- Green tail light of a drone, seen from above and behind. The lamp lies flat inside, so its light must be turned upward.
- Datum: centre of the roof window, z = 0 at its inner seat.
- Window: a slot with round ends, 16.9 × 3.3 at the seat, opening by 0.6° a side outward. The roof's outer face is about 2.6 above the seat.
- Lamp: ø3, pointing aft, axis 2.4 below the seat, tip 3.5 ahead of centre.
- Two posts under the window end 1.2 below the seat, at x ±5.2 and 2 ahead of centre.
- The floor under the window has a slot 5.4 wide for anything that hangs down.
- It goes in from inside, before the body is closed. 100,000 a year.

A bare lamp would shine at the tail wall, so the lens has to bend the beam by a right angle as well as fill the window.

I mould it in green polycarbonate with a prism underneath, 4.4 mm wide and 2.8 mm high. Light enters its upright front face and meets a 45° face. Polycarbonate reflects totally beyond about 39°, so no mirror coating is needed.

The window part is 17 × 3.4 mm at the seat, 0.05 mm a side more than the hole, and is pressed in from inside. It narrows by 1° upward, so it starts easily and grips only near the seat. It stands 0.4 mm above the roof and follows its curve.

A flange 0.9 mm wider all round and 1.1 mm thick stops it from being pushed out through the roof. The posts then stand 0.1 mm behind the flange, so the lens can't drop back inside. Parting line and gate go on this hidden flange.

The part in FreeCAD (millimetres):

```python
"""Tail lens, in the drone's coordinates: nose toward -y, z up. The window's centre at its inner seat lies at (0, 65.3, 36.6)."""

import math
import FreeCAD as App
import Part
from FreeCAD import Vector

SIDES = (1, -1)  # left, right
DRAFT = 1
ROOF = [(-66, 35.9, 0.7), (-42, 40.3, 0.9), (-19, 43.1, 1.3), (5, 44.2, 2.1), (29, 43.5, 2.3), (52, 41.3, 2.3), (75, 37.4, 2.0)]  # y, ridge height, fall at x = 20
TAIL_LENS_Y, TAIL_LENS, TAIL_SEAT_Z = 65.3, (17, 3.4), 36.6
PRISM = (4.4, 2.8)


def tan(degrees):
    return math.tan(math.radians(degrees))


def stadium(x0, x1, y, r, z):
    a, b = Vector(x0, y - r, z), Vector(x1, y - r, z)
    c, d = Vector(x1, y + r, z), Vector(x0, y + r, z)
    return Part.Wire([
        Part.LineSegment(a, b).toShape(),
        Part.Arc(b, Vector(x1 + r, y, z), c).toShape(),
        Part.LineSegment(c, d).toShape(),
        Part.Arc(d, Vector(x0 - r, y, z), a).toShape(),
    ])


def roof(drop=0.0):
    """All that lies under the crowned back, lowered by drop."""
    sections = []
    for y, ridge, fall in ROOF:
        eaves = [Vector(s * 40, y, ridge - drop - 4 * fall) for s in SIDES]
        feet = [Vector(s * 40, y, 10) for s in SIDES]
        sections.append(Part.Wire([
            Part.Arc(eaves[0], Vector(0, y, ridge - drop), eaves[1]).toShape(),
            Part.LineSegment(eaves[1], feet[1]).toShape(),
            Part.LineSegment(feet[1], feet[0]).toShape(),
            Part.LineSegment(feet[0], eaves[0]).toShape(),
        ]))
    return Part.makeLoft(sections, True, False, False, 8)


def tail_window(z, grow=0.0):
    length, width = TAIL_LENS
    return stadium((width - length) / 2, (length - width) / 2, TAIL_LENS_Y, width / 2 + grow, z)


(width, height), under = PRISM, TAIL_SEAT_Z - 1.1
face = TAIL_LENS_Y - TAIL_LENS[1] / 2

window = Part.makeLoft([tail_window(TAIL_SEAT_Z), tail_window(42, -(42 - TAIL_SEAT_Z) * tan(DRAFT))], True, True)
lens = window.common(roof(-0.4))
flange = Part.Face(tail_window(under, 0.9)).extrude(Vector(0, 0, TAIL_SEAT_Z - under))

# prism
points = [(face - 0.05, under), (face, under - height), (face + 0.3, under - height), (face + 0.3 + height, under)]
profile = Part.makePolygon([Vector(-width / 2, y, z) for y, z in points + points[:1]])
prism = Part.Face(profile).extrude(Vector(width, 0, 0))

result = lens.fuse(flange).fuse(prism).removeSplitter()
Part.show(result)
```
